A long gripper frame on a robot is closed at each end by a plate, and one design must serve both ends. The datum is the robot's tool axis. The near plate bolts to a round adapter, 160 mm across, with six M10 threads on a 125 mm circle, two of them at y = 0. Two webs, 15 mm thick, meet the plate at x = ±122, from 100 mm below the axis to 100 above. A flat bed 15 mm thick lies against the lower edge, at y = −100, and needs two M10 fixings at x = ±90. A folded hood fits round sides and top, 276 mm wide inside and up to y = 113. Allow 700 Nm of bending from the gripper in an emergency stop. Each robot has two, so 4,000 are made a year.

The plate fills the hood's inside, 276 by 213 mm, with 6 mm radii at the top to clear the hood's bends. It is laser-cut from 6061-T6, then drilled and tapped in a jig and anodised.

Thickness is 20 mm. Bending reaches the adapter from the webs' screws. Their middle in each corner, at x = ±122 and y = ±67.5, lies 90 mm from the nearest adapter screw. With 700 Nm shared by two webs over 135 mm of height, each corner pulls with 2.6 kN. On a 90 mm strip that is 2,600 × 90/6,000 = 39 MPa, where 6061-T6 yields at about 240 MPa. The thickness also leaves 5 mm of metal on each side of the M10 threads in the lower edge.

Eight 9 mm holes at x = ±122, at heights ±55 and ±80, let M8 screws run into the webs' ends. Six 11 mm holes meet the adapter, round a 50 mm opening.

The far end does not use the adapter's holes. One part number for 4,000 pieces is worth the extra drilling.

CAD program (FreeCAD, mm):

```python
"""End plate."""

import math
import FreeCAD as App
import Part
from FreeCAD import Vector

PITCH = {3: 0.5, 4: 0.7, 5: 0.8, 6: 1, 8: 1.25, 10: 1.5, 12: 1.75, 14: 1.5, 16: 2, 18: 1.5, 20: 2.5, 24: 3, 27: 2}
CLEAR = {3: 3.4, 4: 4.5, 5: 5.5, 6: 6.6, 8: 9, 10: 11, 12: 13.5, 16: 17.5, 20: 22, 24: 26}


def polar(radius, angle):
    return radius * math.cos(math.radians(angle)), radius * math.sin(math.radians(angle))


def circle(diameter, count, start=0):
    return tuple(polar(diameter / 2, start + 360 * k / count) for k in range(count))


def grid(length, width):
    return tuple((x, y) for x in sorted({-length / 2, length / 2}) for y in sorted({-width / 2, width / 2}))


HOOD = (280, 230, 900)
HOOD_SHEET = 2
END_PLATE = 20
BED = 15
INNER, BED_TOP, BED_SPAN = HOOD[0] - 2 * HOOD_SHEET, BED - HOOD[1] / 2, 180
BED_SCREW_D, BED_SCREW_LENGTH = 10, 35
WEB, WEB_X = (HOOD[2] - 2 * END_PLATE, 200, 15), 122  # two webs make a girder of the bed and the end plates
WEB_SCREW_D = 8
WEB_SCREWS = tuple((x, y + BED_TOP + WEB[1] / 2) for x, y in grid(2 * WEB_X, 160) + grid(2 * WEB_X, 110))
GRIPPER_SCREW_D = 10
GRIPPER_SCREWS = circle(125, 6)


def drill(shape, spots, d, reach):
    """Cuts tapped holes into the edge that lies on the bed."""
    depth, tap = math.ceil(reach + 5 * PITCH[d]), math.ceil(reach + 2 * PITCH[d])
    for x, z in spots:
        start = Vector(x, BED_TOP, END_PLATE / 2 + z)
        shape = shape.cut(Part.makeCylinder(d / 2, tap, start, Vector(0, 1, 0)))
        shape = shape.cut(Part.makeCylinder((d - PITCH[d]) / 2, depth, start, Vector(0, 1, 0)))
    return shape


def plate(length, low, high, thickness, radius, holes):
    """A flat piece with its upper corners rounded. Holes are (diameter, places)."""
    part = Part.makeBox(length, high - low, thickness, Vector(-length / 2, low, 0))
    upper = [e for e in part.Edges
             if abs(e.CenterOfMass.y - high) < 0.01 and abs(abs(e.CenterOfMass.x) - length / 2) < 0.01]
    part = part.makeFillet(radius, upper)
    cutters = [Part.makeCylinder(d / 2, thickness + 2, Vector(x, y, -1)) for d, spots in holes for x, y in spots]
    return part.cut(cutters)


top = HOOD[1] / 2 - HOOD_SHEET
end = plate(INNER, BED_TOP, top, END_PLATE, 6,
            [(CLEAR[GRIPPER_SCREW_D], GRIPPER_SCREWS), (CLEAR[WEB_SCREW_D], WEB_SCREWS), (50, [(0, 0)])])
end = drill(end, grid(BED_SPAN, 0), BED_SCREW_D, BED_SCREW_LENGTH - BED)

result = end
Part.show(result)
```
